Our pump's connector clamps only car valves. Please design the adapter that lets it fill slim bicycle valves; one goes with every pump, 200,000 a year.

On the bicycle side it screws onto a 5V2 thread, 5.2 mm, 24 threads an inch. Below the thread the valve has a 6 mm stem with a shoulder, and above it a 4 mm nut that must stay free. The joint must be tight by hand at 7 bar.

On the pump side it must look like a car valve: 8V1 thread, 7.7 mm, 32 threads an inch. The connector swallows 5.7 mm of it, seals on its end face and pushes a 2.3 mm peg 2.2 mm into it.

When not in use it snaps into a plastic clip, 9.5 mm inside and 4.8 mm high, and must not slide out endways. The axis of a round body 12.4 mm thick stands 12.4 mm from the clip's axis. It will get wet.

Two fine threads and a seal groove in a piece 16.5 mm long call for turning. Free-cutting brass, C360, machines quickly and needs no plating against the wet.

The shank is 7.9 mm long, more than the connector swallows, and ends in a flat face for its seal. A relief of 6.6 mm lets the thread run out.

The bicycle side starts with a 6.3 mm mouth for the 6 mm stem. Behind a lip of 0.8 mm, a groove holds a standard O-ring, 4.5 x 1.5 mm, which seals at the valve's shoulder, so the thread needn't be tight. The socket's thread ends 8.5 mm deep. From there a 4.8 mm bore runs through, with room for the 4 mm nut and the peg.

Between two rims of 10.4 mm lies a waist, 9.4 mm across and 5 mm long. The clip grips it, and the rims keep it from sliding out. They also give the fingers a hold, and clear the neighbouring body by 1 mm.

The part in CadQuery (millimetres):

```python
"""Adapter. Both rims are drawn smooth here, and are to be knurled."""

import cadquery as cq

V8 = 7.7
V5 = 5.2
RELIEF_D = 6.6
RELIEF_L = 1.6
RIM_D, RIM_L, WAIST_D, WAIST_L, ADAPTER_L = 10.4, 1.8, 9.4, 5, 16.5
ADAPTER_BORE, ADAPTER_TAP, ADAPTER_MOUTH, ADAPTER_LIP = 4.8, 8.5, 6.3, 0.8  # the mouth takes a Presta valve's 6 mm stem, the bore its 4 mm nut
GASKET_D = 7.5
GASKET_L = 1.85

rim, waist, neck, flank = RIM_D / 2, WAIST_D / 2, 2 * RIM_L + WAIST_L, ADAPTER_LIP + GASKET_L
adapter = (
    cq.Workplane("XZ")
    .polyline([
        (ADAPTER_MOUTH / 2, 0), (rim, 0), (rim, RIM_L), (waist, RIM_L),
        (waist, RIM_L + WAIST_L), (rim, RIM_L + WAIST_L), (rim, neck), (RELIEF_D / 2, neck),
        (RELIEF_D / 2, neck + RELIEF_L), (V8 / 2, neck + RELIEF_L),
        (V8 / 2, ADAPTER_L - 0.5), (V8 / 2 - 0.5, ADAPTER_L), (ADAPTER_BORE / 2, ADAPTER_L),
        (ADAPTER_BORE / 2, ADAPTER_TAP), (V5 / 2, ADAPTER_TAP), (V5 / 2, flank),
        (GASKET_D / 2, flank), (GASKET_D / 2, ADAPTER_LIP), (ADAPTER_MOUTH / 2, ADAPTER_LIP),
    ])
    .close()
    .revolve(360, (0, 0, 0), (0, 1, 0))
)

result = adapter
```
